Balls of 2.381 mm make a half turn at the end of a small guide carriage. An end cap forms the outside of that turn; the part wanted here forms the inside. Datum: the turn's upright axis, which lies in the carriage body's flat end face.

- Ball centres run on a 2.3 mm radius, at mid-height, in a round channel of 2.7 mm.
- The cap can give a pocket about the axis, up to 3 mm wide, 4.2 mm high and 1.6 mm deep.
- Above and below the pocket, the cap has a recess for a gate mark, 1 mm wide, 0.7 mm deep from the end face, and reaching 2.35 mm from mid-height.
- The body's end face closes the pocket, so nothing may stand out past it.
- No play in the seat, and no step or flash in the ball path.
- Balls push lightly and pass in both directions, in oil, at -20 to 80 °C.
- Eight go into each product: 400,000 a year.
- It is fitted by the thousand, so a wrong way round should not exist.

Sliding contact with oiled balls suits acetal, and the number suits a many-cavity injection mould.

The shape is half a spool. A block 2.5 mm wide, 3.8 mm high and 1.4 mm deep has the 2.7 mm channel swept out of it round the axis, which leaves a waist of 0.95 mm radius. The ends above and below the channel remain as lugs. They press into a pocket 0.06 mm smaller, so the guide has no play, and 0.2 mm chamfers on the deep end lead them in.

The back is flat, lies flush with the body's end face and serves as the parting plane. The section only narrows away from it, so there is no undercut. The parting line meets the ball path only at the channel's two mouths, where the mould must shut without flash. The gate sits on a lug, clear of the balls. Left and right are alike, and so are top and bottom but for a pip, so it fits either way up.

Back to front, though, a guide with two plain lugs can still be forced in, and its waist then stands 0.6 mm into the balls' way. So one lug has a pip on its outer face, at the back edge: 0.8 mm wide, 0.3 mm high and 0.5 mm deep. The cap's recess takes the pip either way up, but back to front it stops the guide 0.7 mm proud of the cap. The gate goes on the other lug, where the recess leaves 0.45 mm for its mark.

The model, in CadQuery:

```python
"""Inner guide. Half a spool, the inside of a turn, between two lugs that are pressed into the cap"""

import cadquery as cq

TURN_R = 2.3
TURN_D = 2.7
LEAD_IN = 0.2
GUIDE_R = 1.25
GUIDE_H = 3.8
LUG_DEPTH = 1.4
# Pip on one lug, stops the guide from going in back to front
PIP_W = 0.8
PIP_H = 0.3
PIP_DEPTH = 0.5

turn = (
    cq.Workplane("XZ")
    .moveTo(TURN_R, 0)
    .circle(TURN_D / 2)
    .revolve(360, (0, 0, 0), (0, 1, 0))
)

pip = (
    cq.Workplane("XZ")
    .center(0, GUIDE_H / 2)
    .rect(PIP_W, 2 * PIP_H)
    .extrude(PIP_DEPTH)
)

guide = (
    cq.Workplane("XZ")
    .rect(2 * GUIDE_R, GUIDE_H)
    .extrude(LUG_DEPTH)
    .edges("<Y")
    .chamfer(LEAD_IN)
    .cut(turn)
    .union(pip)
)

result = guide
```
